- Purpose: to seat the rear ball bearing of a small mains motor in a plastic housing. Two other bearings already fix the shaft's line, so this one must be free to follow it. It must also damp vibration and insulate the bearing.
- Datum: the bearing's lower face. The bearing is a 625, 16 mm across and 5 mm wide, greased. The shaft's end is flush with its upper face and turns at up to 35,000 rpm.
- The housing closes round it from two sides, leaving a round seat 17.8 mm across. The seat is 3.6 mm wide, at the middle of the bearing's width. A stop lies 7.1 mm above the datum.
- The bearing's outer ring must not turn in its seat.
- The armature weighs 145 g and has 0.4 mm of air round it. Held level, it puts about 0.7 N on this bearing, plus its imbalance.
- 3,000 a year.

Three rigid seats in a line would force the shaft to bend, so I give this bearing a rubber one. NBR stands the bearing's grease, but it insulates only without carbon black, the usual filler of hard rubber, which can make it conduct. The cup must therefore be moulded in NBR filled with silica instead.

The cup's bore is 15.6 mm, so it stretches over the 16 mm bearing and stays on during assembly. Its wall is 1.2 mm thick as moulded, but housing and bearing leave only 0.9 mm. That squeeze keeps the outer ring from turning. The seat is narrower than the cup, so the squeezed rubber has somewhere to go. A thin wall in hard rubber, 80 Shore A, lets the bearing tilt but keeps the armature inside its 0.4 mm of air.

The end is closed, 1 mm thick, so the shaft's end is covered too. A step 14 mm across rests on the outer ring and holds that end 0.8 mm clear of the turning shaft. The whole is 6.8 mm high and leaves 0.3 mm to the stop.

The inside only narrows toward the closed end, so it strips off a plain core pin.

The model, in FreeCAD:

```python
"""Bearing cup. It insulates and damps the rear bearing, and lets it follow the shaft."""

import FreeCAD as App
import Part
from FreeCAD import Vector

BEARING_W = 5
REAR_D = 16
CUP_BORE = REAR_D - 0.4
CUP_WALL = 1
CUP_ROOM = 0.8
CUP_H = BEARING_W + CUP_ROOM + CUP_WALL

r, outer = CUP_BORE / 2, REAR_D / 2 + CUP_WALL

cup = Part.makeCylinder(outer, CUP_H)
bore = Part.makeCylinder(r, BEARING_W)
room = Part.makeCylinder(r - 0.8, CUP_H - CUP_WALL)

result = cup.cut(bore).cut(room).removeSplitter()
Part.show(result)
```
